A drone's battery is swapped between flights, often with one gloved hand. It weighs about 13 kg.

The handle must:
- stand on the battery's flat plastic lid, 2.5 mm thick, at two 5.5 mm holes 272 mm apart, and be fastened by M5 × 10 screws from inside;
- leave at least 30 mm under the grip and 100 mm of straight width for a glove;
- bear 380 N at its middle, which is the battery snatched upward at three times its weight;
- have no edge that cuts a hand, and resist sweat, sun and pesticide.

The lid carries only a push button, 2 mm high and 52 mm from the line of the holes. Needed: 40,000 a year.

Take the rod as simply supported, which is the harsher case: 380 N × 272 mm / 4 = 26 N m. A 12 mm round bar has 170 mm³, so it sees 152 MPa. 6061-T6 yields at about 240 MPa, and a smooth round bar is comfortable to hold.

The handle is one length of rod with two bends of 24 mm radius. It is bent in the softer T4 temper and aged afterwards, because the hardened alloy could crack at that radius. Its centre line stands 40 mm above the lid, which leaves 34 mm for the glove, and the straight grip is over 200 mm long.

Both ends are tapped M5, 9.5 mm deep. The screws come up through the lid and reach 7.5 mm into the rod, so no feet or brackets are needed. Anodising protects the surface.

The model, in OpenSCAD:

```openscad
// Battery handle, drawn lying down: +y points up from the lid, whose top is y = 0; the origin is midway between its two holes.

$fn = 96;
eps = 0.01;

HANDLE_W = 136;
HANDLE_H = 40;

HANDLE_D = 12;
HANDLE_BEND = 24;

// M5 tapped holes
TAP = 5;
PITCH = 0.8;
TAP_DEPTH = 9.5;

// Drilled hole with its 118 degree point; thread at the major diameter.
module tapped(size, pitch, depth) {
    r = (size - pitch) / 2;
    drilled = depth + 3 * pitch;
    rotate_extrude()
        polygon([
            [0, -eps],
            [0, drilled + r / tan(59)],
            [r, drilled],
            [r, depth],
            [size / 2, depth],
            [size / 2, -eps]
        ]);
}

// One leg and the bend above it, on the +x side.
module leg() {
    translate([HANDLE_W, 0, 0])
        rotate([-90, 0, 0])
            cylinder(d = HANDLE_D, h = HANDLE_H - HANDLE_BEND + eps);
    translate([HANDLE_W - HANDLE_BEND, HANDLE_H - HANDLE_BEND, 0])
        rotate_extrude(angle = 90)
            translate([HANDLE_BEND, 0])
                circle(d = HANDLE_D);
}

module handle() {
    difference() {
        union() {
            for (m = [0, 1])
                mirror([m, 0, 0])
                    leg();
            translate([0, HANDLE_H, 0])
                rotate([0, 90, 0])
                    cylinder(d = HANDLE_D, h = 2 * (HANDLE_W - HANDLE_BEND + eps), center = true);
        }
        for (s = [1, -1])
            translate([s * HANDLE_W, 0, 0])
                rotate([-90, 0, 0])
                    tapped(TAP, PITCH, TAP_DEPTH);
    }
}

handle();
```
